A suction lance and its filter box hang in front of a vertical slider, and two ears, one on each side, carry them; with 20 machines a year that makes 40. From the slider's flat front face, the lance's middle plane and the slider's mid-height: the face is 156 mm wide and 102 mm high; the filter box, of 1.5 mm stainless sheet, is 60 mm wide, begins 31 mm ahead, and reaches well above and below. The lance weighs less than 5 kg and is shaken by a small vibrator, the slider can pull up with 295 N if the tip catches, and the lance must come off for cleaning while the ears stay on the box.

The ear has to bridge 31 mm, stay on the thin box and come off the slider. A single angle does this: one leg is welded along the box's side, the other is screwed to the slider. I cut it by laser from 4 mm 304, which welds to the box, and fold it once with a 4 mm inside radius.

The long leg reaches 47 mm forward, so it overlaps the box's side by 16 mm for the weld. It is 60 mm high. If the tip catches, each ear takes 148 N about 36 mm out, or 5.3 N m, and on edge it feels only 5,300 / (4 x 60² / 6) = 2.2 MPa. The height also spreads the shaking over a longer weld.

The foot turns outward, away from the box, so a tool or a hand reaches its two M5 screws from the front. They stand 36 mm apart in height. The shape is symmetrical about its mid-height, so one piece fits both sides.

CAD program (CadQuery, mm):

```python
"""Lance ear. x runs forward from the slider's face, y outward from the box's side, which lies 30 mm from the lance's middle plane, and z up from the slider's mid-height."""

import cadquery as cq

CLEARANCE = {3: 3.4, 4: 4.5, 5: 5.5, 6: 6.6, 8: 9, 10: 11, 12: 13.5}
LANCE_W = 60
EAR_T, EAR_H, EAR_L, EAR_FOOT, EAR_SCREWS = 4, 60, 47, 58, (48, 18)

foot_y = EAR_FOOT - LANCE_W / 2
screw_y = EAR_SCREWS[0] - LANCE_W / 2

ear = (
    cq.Workplane("XY")
    .polyline([(EAR_L, 0), (0, 0), (0, foot_y), (EAR_T, foot_y), (EAR_T, EAR_T), (EAR_L, EAR_T)])
    .close()
    .extrude(EAR_H / 2, both=True)
    .edges(cq.selectors.NearestToPointSelector((EAR_T, EAR_T, 0)))
    .fillet(EAR_T)
    .edges(cq.selectors.NearestToPointSelector((0, 0, 0)))
    .fillet(2 * EAR_T)
)

screw_holes = (
    cq.Workplane("YZ")
    .pushPoints([(screw_y, -EAR_SCREWS[1]), (screw_y, EAR_SCREWS[1])])
    .circle(CLEARANCE[5] / 2)
    .extrude(EAR_T)
)

result = ear.cut(screw_holes)
```
